8,000 shafts a year, for the motors of a racing quadcopter. Each carries the spinning bell and the propeller, and must slide out of its bearings by hand once a clip is off.

Measure z from the motor's foot. Two bearings of 3 mm bore have their outer faces at z -1 and z 12.5, with a 0.3 mm washer beyond each. The clip is a DIN 6799 size 2.3, 0.6 mm thick, under the lower washer; leave about 0.15 mm of end play. The bell is pressed on: 5.5 mm bore, from z 14.4 to 18. The propeller, 7 mm thick with a 5 mm bore, stands on the bell, under an M5 locknut 5.2 mm high. There is free room down to z -5.5.

The propeller pulls up with 9 N at 26,000 rpm. The motor's torque goes from bell to propeller directly. Expect blade strikes, damp and grit.

Blade strikes bend shafts and grit wears them, so this is 420 stainless: turned, hardened, then ground on the journal and the bell's seat.

The journal is 2.99 mm. That 0.01 mm lets it slide through both bearings, so no press force goes through their balls. It carries no driving torque, only side loads and thrust.

Above the bearings a 7.5 mm collar fills the space from z 12.8 to 14.4. The locknut squeezes propeller and bell down onto it, so the nut's pull doesn't rest on the press fit. The bell's seat is 5.52 mm, a 0.02 mm press, and tapers into the 5 mm stud. The stud ends at z 31.5, 1.3 mm above the nut, so the locking ring is fully engaged.

At the foot, a groove 0.7 mm wide and 2.3 mm in diameter takes the clip and leaves 0.15 mm of end play. Thrust puts only 9 N / 4.2 mm², about 2 MPa, on that neck.

The model, in build123d:

```python
"""Motor shaft."""

from build123d import *

PILOT_H = 1
MOTOR_H = 18
POST_TOP = 12.5
BEARING_ID = 3
BEARING_W = 3
JOURNAL_D = BEARING_ID - 0.01  # slides through both bearings by hand, so that the rotor comes off once its clip is out
BEARING_ZS = (-PILOT_H, POST_TOP - BEARING_W)
BELL_HUB_Z = 14.4
BELL_BORE = 5.5
SHIM_T = 0.3
COLLAR_D = 7.5
SHAFT_D = 5
SHAFT_TOP = 31.5
PRESS = 0.02
CLIP_D, CLIP_T, CLIP_GROOVE, SHAFT_END = 2.3, 0.6, 0.7, -3.3  # DIN 6799 2.3
END_PLAY = 0.15
CLIP_Z = BEARING_ZS[0] - SHIM_T - END_PLAY - CLIP_T
EDGE = 0.3


def turned(points):
    """A profile of (radius, z) to revolve about z."""
    with BuildSketch(Plane.XZ) as sketch:
        Polygon(*points, align=None)
    return sketch.sketch


journal, seat, stud, collar_z, groove_top = JOURNAL_D / 2, (BELL_BORE + PRESS) / 2, SHAFT_D / 2, POST_TOP + SHIM_T, CLIP_Z + CLIP_GROOVE
with BuildPart() as shaft:
    revolve(turned([(0, SHAFT_END), (journal - EDGE, SHAFT_END), (journal, SHAFT_END + EDGE), (journal, CLIP_Z), (CLIP_D / 2, CLIP_Z), (CLIP_D / 2, groove_top), (journal, groove_top),
                    (journal, collar_z), (COLLAR_D / 2, collar_z), (COLLAR_D / 2, BELL_HUB_Z), (seat, BELL_HUB_Z), (seat, MOTOR_H - 0.8), (stud, MOTOR_H - EDGE),
                    (stud, SHAFT_TOP - 0.6), (stud - 0.6, SHAFT_TOP), (0, SHAFT_TOP)]), Axis.Z)

result = shaft.part
```
